- Fixed magnet half of a spring-applied brake: it houses coil and springs, and draws a steel armature off the friction disc.
- Datum: back face, and angles about the shaft axis, counter-clockwise as seen from the poles.
- Housing: seat 77.1 mm, 4 mm long; M4 screws from behind on a 68 mm circle at 15°, 105° and 285°; 3 mm dowel at 27°.
- Coil on its bobbin: 39.3 to 58.7 mm across, 16.8 mm high, potted. Its leads leave backward through a 6.6 mm tube at 24.5 mm radius, 270°.
- Six springs, 6 mm wide, 64 N each at 16.15 mm long, on the 68 mm circle from 0°.
- Three spacers with M4 screws, same circle, at 30°, 150° and 270°; they take 7.2 N m.
- Armature: 0.15 mm from the poles when the brake grips.
- A 21.4 mm shaft passes through. Length up to 24.5 mm: beyond that the heads of the spacers' screws come up against the motor's rear bracket.
- 12,000 a year.

The body is the magnet's iron, so it is low-carbon S235, turned from bar, with the groove and holes milled.

It is 77 mm across and 24 mm long, with a 26 mm bore round the shaft. The coil's groove runs from 39 to 59 mm and is 18 mm deep, so the potting covers the bobbin and still ends below the poles. The floor behind is 6 mm thick. At the inner pole's edge it offers 2π × 19.5 × 6 = 735 mm², more than that pole's 664 mm², so the floor does not choke the flux.

The springs sit in the outer pole, which is 9 mm wide. Their pockets are 6.4 mm across and 16 mm deep, which gives the fitted length with the armature 0.15 mm away. The spacers' threads lie between the pockets. A 7 mm hole through the floor lets the leads out behind.

The model, in OpenSCAD:

```openscad
// Brake body. Its back face lies at z = 80 and its poles at z = 104; the direction named back is the motor's, and points toward the poles.

$fn = 96;
eps = 0.01;

lead_in = 0.4;
edge_break = 0.3;  // round the dowel's hole
dowel_d = 3;
dowel_grip = 0.02;
brake_d = 77;
brake_bore = 26;
brake_back = 80;
brake_length = 24;
brake_pcd = 68;
brake_angle = 30;
brake_dowel_angle = 27;
pad_angles = [15, 105, 285];
coil_in_d = 39;
coil_out_d = 59;
coil_depth = 18;
coil_edge = 0.3;
chimney_d = 7;
lead_angle = 270;
spring_pocket_d = 6.4;
spring_pocket = 16;
brake_z = brake_back + brake_length;
coil_floor = brake_z - coil_depth;
coil_middle = (coil_in_d + coil_out_d) / 4;

brake_posts = [for (k = [0:2]) brake_angle + k * 120];
brake_springs = [for (k = [0:5]) brake_angle + 30 + k * 60];
pitch = 0.7;  // M4

rim = brake_d / 2;
bore = brake_bore / 2;
inner = coil_in_d / 2;
outer = coil_out_d / 2;

// The drill's diameter and depth under a tap or reamer.
function pilot_hole(d, depth, kind) =
    kind == "tap" ? [d - pitch, depth + 2 * pitch] :
    kind == "ream" ? [round((d - 0.2) * 10) / 10, depth + 0.6] :
    [d, depth];

// The room that a hole takes, with the drill's point; its mouth is at z = 0 and it runs up.
module drilled(d, depth, kind = "drill") {
    pilot = pilot_hole(d, depth, kind);
    core = pilot[0];
    deep = pilot[1];
    point = kind == "flat" ? 0 : 0.3 * core;
    mouth = d / 2 + (kind == "ream" ? edge_break : 0);
    entry = kind == "ream" ? [[mouth, 0], [d / 2, edge_break]] : [];
    steps = core < d ? [[d / 2, depth], [core / 2, depth]] : [];
    rotate_extrude()
        polygon(concat([[0, -eps], [mouth, -eps]], entry, steps,
                       [[core / 2, deep], [0, deep + point]]));
}

// Places holes that run from the back face toward the poles.
module from_back(r, angles)
    for (a = angles)
        rotate(a) translate([r, 0, brake_back]) children();

// Places holes that run from the poles toward the back face.
module from_poles(r, angles)
    for (a = angles)
        rotate(a) translate([r, 0, brake_z]) rotate([180, 0, 0]) children();

module blank()
    rotate_extrude($fn = 240)
        polygon([
            [bore, brake_z],
            [rim, brake_z],
            [rim, brake_back + lead_in],
            [rim - lead_in, brake_back],
            [bore + lead_in, brake_back],
            [bore, brake_back + lead_in]
        ]);

module coil_room()
    rotate_extrude($fn = 240)
        polygon([
            [inner - coil_edge, brake_z + eps],
            [inner - coil_edge, brake_z],
            [inner, brake_z - coil_edge],
            [inner, coil_floor],
            [outer, coil_floor],
            [outer, brake_z - coil_edge],
            [outer + coil_edge, brake_z],
            [outer + coil_edge, brake_z + eps]
        ]);

module brake_holes() {
    from_poles(brake_pcd / 2, brake_springs) drilled(spring_pocket_d, spring_pocket, "flat");
    from_poles(brake_pcd / 2, brake_posts) drilled(4, 8.3, "tap");
    from_back(brake_pcd / 2, pad_angles) drilled(4, 8.7, "tap");
    from_back(brake_pcd / 2, [brake_dowel_angle]) drilled(dowel_d - dowel_grip, 6, "ream");
    from_back(coil_middle, [lead_angle]) drilled(chimney_d, coil_floor - brake_back + 0.5);
}

difference() {
    blank();
    coil_room();
    brake_holes();
}
```
